A suction gripper hangs from a robot on an aluminium post, 34 mm in diameter and 122 mm tall. The post stands off-centre on a 6 mm aluminium plate. We need a brace for the long side. Zero is the post's axis at the plate's top; x is negative toward the long side.

The plate reaches x = −155, and a screw's head, 9.5 mm in diameter, sits on it at (−149, 0). On top of the post sits a disc of 90 mm diameter, its underside at z = 122. The top 20 mm of the post are the disc's neck, butt-welded on at z = 102. Four screws are tightened with a straight key that passes upright at (±17.7, ±17.7) and needs 7 mm of width. In an emergency stop, the 20 kg carton bends the foot of the post by 50 N m in the brace's plane. Everything on the arm's end counts as payload, so keep it light. 200 a year.

The post could bear the bending, but the thin plate under it is the worry. Over 34 mm of post, 50 N m becomes a pair of forces of 50 / 0.034 = 1,470 N at the plate. The brace stretches the footing from x = −140 to the post's far side at +17, and the pair drops to 50 / 0.157 = 320 N.

It is 6 mm 6061-T6, the same alloy and thickness as the plate, so the fillet welds heat both sides alike. It stands on the post's centre plane and takes up y = ±3 mm. The key's way begins at 14 mm, which leaves room for the welds too. The foot ends at −140, so that a 3 mm fillet round its end stays 1.25 mm clear of the screw's head. The neck's weld is made first and ground flush where the brace crosses it, as the brace has no notch there.

The outline is 123 mm long at the foot, where the load enters, and narrows to 68 mm at the top, where its inner 27 mm also meet the disc; the outer 40 mm stand free. There is a slanted window in the middle. It is laser cut in one pass and tumbled. It braces one direction only; across it, the post works alone.

The part in build123d (millimetres):

```python
"""Stem web, drawn lying flat: x is the brief's x, y is the height above the plate, and z = 0 to 6 is the brief's y = 3 to -3."""

import math
from collections import defaultdict
from build123d import *

SOCKET_THREAD, POWER_THREAD, AIR_THREAD = 16, 20, 13.16       # M16 x 1.5 of an M12 panel socket, M20 x 1.5, G1/4
PITCH = {3: 0.5, 4: 0.7, 5: 0.8, 6: 1, 8: 1.25, 10: 1.5, 12: 1.75}
FINE = {SOCKET_THREAD: 1.5, POWER_THREAD: 1.5, AIR_THREAD: 1.337, 24: 2}
PITCH |= FINE
POST = 34
STEM_H = 122
WEB_T, WEB_TOP, WEB_FOOT = 6, 85, 140
LOW = (Align.CENTER, Align.CENTER, Align.MIN)


def segments(points):
    """A closed outline as lines (a, b) and arcs (a, b, centre). A third number at a corner is a radius, or a chamfer if negative."""
    ends = []
    for k, point in enumerate(points):
        p, size = Vector(point[:2]), point[2] if len(point) > 2 else 0
        u = (Vector(points[k - 1][:2]) - p).normalized()
        v = (Vector(points[(k + 1) % len(points)][:2]) - p).normalized()
        half = math.radians(u.get_angle(v)) / 2
        back = size / math.tan(half) if size > 0 else -size
        ends.append((p + u * back, p + v * back, p + (u + v).normalized() * (size / math.sin(half)) if size > 0 else None))
    out = []
    for k, (a, b, centre) in enumerate(ends):
        if centre is not None:
            out.append((a, b, centre))
        elif (b - a).length > 1e-6:
            out.append((a, b))
        if ((following := ends[(k + 1) % len(ends)][0]) - b).length > 1e-6:
            out.append((b, following))
    return out


def sketch(points, plane=Plane.XY):
    with BuildSketch(plane) as face:
        with BuildLine():
            for a, b, *centre in segments(points):
                if centre:
                    c = centre[0]
                    ThreePointArc(a, c + (a + b - c * 2).normalized() * (a - c).length, b)
                else:
                    Line(a, b)
        make_face()
    return face.sketch


def raise_up(points, height, plane=Plane.XY, mode=Mode.ADD):
    extrude(sketch(points, plane), height, dir=plane.z_dir, mode=mode)


def drill(holes):
    """Plain ("pocket": blind), reamed, tapped ("tap": through, "blind"), counterbored and countersunk holes."""
    alike = defaultdict(list)
    for hole in holes:
        alike[hole[2:]].append(Plane(hole.at, z_dir=hole.along))
    for (d, depth, kind, counter, sink), places in alike.items():
        with Locations(*places):
            Cylinder(d / 2, depth, align=LOW, mode=Mode.SUBTRACT)
            if kind == "blind":
                Cylinder(core_drill(d) / 2, depth + 3 * PITCH[d], align=LOW, mode=Mode.SUBTRACT)
            if counter:
                Cylinder(counter[0] / 2, counter[1], align=LOW, mode=Mode.SUBTRACT)
            if sink:
                Cone(sink / 2, d / 4, sink / 2 - d / 4, align=LOW, mode=Mode.SUBTRACT)


def core_drill(d):
    return round(d - PITCH[d] + 0.001, 1)


outline = [(-POST / 2, 0), (-POST / 2, STEM_H, -1), (-WEB_TOP, STEM_H, 3), (-WEB_TOP - 8, 0.75 * STEM_H, 20), (-WEB_FOOT + 10, 0.4 * STEM_H, 20), (-WEB_FOOT, 0)]
thickness = WEB_T
windows = [[(-105, 36, 4), (-72, 36, 4), (-56, 62, 4), (-89, 62, 4)]]
holes = ()

with BuildPart() as part:
    raise_up(outline, thickness)
    for window in windows:
        raise_up(window, thickness, mode=Mode.SUBTRACT)
    drill(holes)

result = part.part
```
